One wall of a square centrifuge housing has the loading window in it, and this is the skin for that wall. It stands between base and top plate, 436 mm apart, and closes the gap between two side shells whose edges lie 190.4 mm to either side of the middle. The window behind it is 144 mm wide and begins 228 mm above the base, 184 high. Two guide bars stand 2.5 mm behind the outer face over the full height, from 82 to 122 mm to either side of the middle. M4 screws come up through the base, and 4 mm pins stand down 6 mm from the top plate, both 150 mm to either side and 11 mm behind the outer face. A doubling sheet covers it below the window. It stops no thrown parts, but is wiped daily. Yearly need: 20.

With guide bars 2.5 mm behind the outer face, the sheet can be 2 mm at most. I take 2 mm DC01, which folds and spot-welds well, and powder-coat it once the doubling sheet is on.

The panel is 380 by 435.5 mm, which leaves 0.4 mm to each side shell and 0.5 mm under the top plate. At the full 436 mm between the plates the top plate would stand on the panel, for the powder coat alone adds over 0.1 mm across the two edges. The rest of the 0.5 mm, just under 0.4 mm, is for the error of the folds. The fixings lie 11 mm behind the face, so top and bottom get folded lips 20 mm deep. A lip right across would run into the guide bars. I therefore fold four short ones, 54 mm long, that begin 126 mm from the middle and clear the bars by 4 mm. Relief notches beside each lip keep the bends from tearing.

The lower lips have 5.4 mm holes for clinch nuts. The upper ones have 4.8 mm holes that take the pins with some play, so no screw shows. The window is cut by laser to 144 by 184 mm.

The part in CadQuery (millimetres):

```python
"""Window panel. The origin is in the middle of the housing, on top of the base: the panel's foot is at z = 0 and its outer face at x = -250.
WINDOW_Z and ROOF_Z are heights from the base's underside, 8 lower."""

import math

import cadquery as cq

PIN_D = 4
PIN_SLOP = 0.8
CLINCH_HOLE = 5.4
CASE = 500
CASE_H = 454
CASE_T = 2
CASE_SEAM = 190
BED_T = 8
ROOF_T = 10
ROOF_Z = CASE_H - ROOF_T
CASE_PLAY = 0.5  # under the top plate, for the powder coat and the folds
LIP, LIP_L, LIP_FIX, RELIEF = 20, 360, (150, 239), 2  # folded lips of the case
WINDOW_W, WINDOW_Z = 144, (236, 420)
JAMB_Y = (82, 122)

CASE_WALL_H = ROOF_Z - BED_T - CASE_PLAY

# the sheet and its window
panel = cq.Workplane("XY").box(CASE_T, 2 * CASE_SEAM, CASE_WALL_H, centered=(False, True, False)).translate((-CASE / 2, 0, 0))
window = (
    cq.Workplane("XY")
    .box(3 * CASE_T, WINDOW_W, WINDOW_Z[1] - WINDOW_Z[0])
    .edges("|X")
    .fillet(1)
    .translate((-CASE / 2, 0, sum(WINDOW_Z) / 2 - BED_T))
)
panel = panel.cut(window)

# the lips at the top and the bottom, with a length left out of their middle
gap = 2 * (JAMB_Y[1] + 2 * RELIEF)
length = (LIP_L - gap) / 2
middle = (LIP_L + gap) / 4
edge = 2 * CASE_T

# room for the bends
notches = (
    cq.Workplane("YZ", origin=(-CASE / 2, 0, CASE_WALL_H / 2))
    .rarray(2 * middle, CASE_WALL_H, 2, 2)
    .rect(length + 2 * RELIEF, 2 * edge)
    .extrude(1.5 * CASE_T, both=True)
)
panel = panel.cut(notches)

# a square bend and its leg
c = math.sqrt(0.5)
lip = (
    cq.Workplane("XZ", origin=(-CASE / 2, middle, 0))
    .moveTo(0, edge)
    .threePointArc((edge * (1 - c), edge * (1 - c)), (edge, 0))
    .lineTo(LIP, 0)
    .lineTo(LIP, CASE_T)
    .lineTo(edge, CASE_T)
    .threePointArc((edge - CASE_T * c, edge - CASE_T * c), (CASE_T, edge))
    .close()
    .extrude(length / 2, both=True)
)
for side in (lip, lip.mirror("XZ")):
    panel = panel.union(side).union(side.mirror("XY", (0, 0, CASE_WALL_H / 2)))

# clinch holes in the bottom lips, pin holes in the top ones
fixings = [(-LIP_FIX[1], -LIP_FIX[0]), (-LIP_FIX[1], LIP_FIX[0])]
for z, hole in ((0, CLINCH_HOLE), (CASE_WALL_H - CASE_T, PIN_D + PIN_SLOP)):
    panel = panel.cut(cq.Workplane("XY", origin=(0, 0, z)).pushPoints(fixings).circle(hole / 2).extrude(CASE_T))

result = panel
```
